When a drone's arm is folded, its cables move, and that pull must never reach the plugs inside the body. I want something that anchors the cables where they pass through a frame plate.

The plate is 9.5 mm thick. Its window is 66 x 52 mm with 4 mm corner radii; take the window's centre as datum. The cables pass through at that centre: four power leads of 6.5 mm in a square, 6.6 mm between centres, and two 3 mm signal leads, one on each side, 8.2 mm out and 3.3 mm up or down. Their two plugs are already on, each 26 x 12 mm across. Slack is stored behind the plate, so the pull is light. It must come out by hand for an arm exchange and stand damp and vibration. Yearly need: 600.

The window itself can do the clamping. A block of EPDM rubber is cut 0.6 mm larger than the window both ways, 66.6 x 52.6 mm. Pressed in, it is squeezed from all sides and closes on the four power leads. No screw is needed, and it pulls out by hand.

The eye is 20 x 13.2 mm with rounded corners. The bundle measures 19.4 x 13.1 mm, so it goes in freely before the squeeze. The block is 10 mm thick and fills the plate's 9.5 mm.

The block alone does not hold the two signal leads. The squeeze takes about 0.6 mm off the eye each way. In height that leaves 12.6 mm for a bundle of 13.1 mm, which grips the power leads; in width it leaves 19.4 mm, just what the bundle measures, so the signal leads could still slide and pull on their plugs. I therefore add a nylon cable tie 2.5 mm wide, drawn tight round all six leads and close against the block on the plugs' side. It binds the signal leads to the power leads and bears on the block. It stays on the cables when the block comes out, so the two plugs then leave through the window as a pair. The tie is a bought piece, one for each block, and is not drawn in the model.

The shape is the same all through, so a steel-rule die cuts it from strip, and no mould is needed for 600 a year. Because the plugs cannot pass the eye, the block is slit with a knife from eye to edge and laid round the cables.

The part in CadQuery (millimetres):

```python
"""Lead grip. Is squeezed into a cross member's window, and so shuts on the loom. The knife cut that lets the loom in is not drawn, nor is the cable tie that binds the loom on the plugs' side"""

import cadquery as cq

WINDOW_R = 4
CROSS_WINDOWS, CROSS_WINDOW_H = [(-33, 33), (47, 113), (132, 192)], 52
SIGNAL_D = 3
LANE, SIGNAL_LANE = 3.3, 8.2  # an arm's four power leads lie in a square, like poles across from each other, and a signal lead on each side
GRIP_T, GRIP_SQUEEZE = 10, 0.6
GRIP_SIZE = (CROSS_WINDOWS[0][1] - CROSS_WINDOWS[0][0] + GRIP_SQUEEZE, CROSS_WINDOW_H + GRIP_SQUEEZE)
GRIP_EYE = (2 * SIGNAL_LANE + SIGNAL_D + 0.6, 4 * LANE)

eye = cq.Workplane("XY").rect(*GRIP_EYE).extrude(GRIP_T).edges("|Z").fillet(LANE)
grip = cq.Workplane("XY").rect(*GRIP_SIZE).extrude(GRIP_T).edges("|Z").fillet(WINDOW_R).cut(eye)

result = grip
```
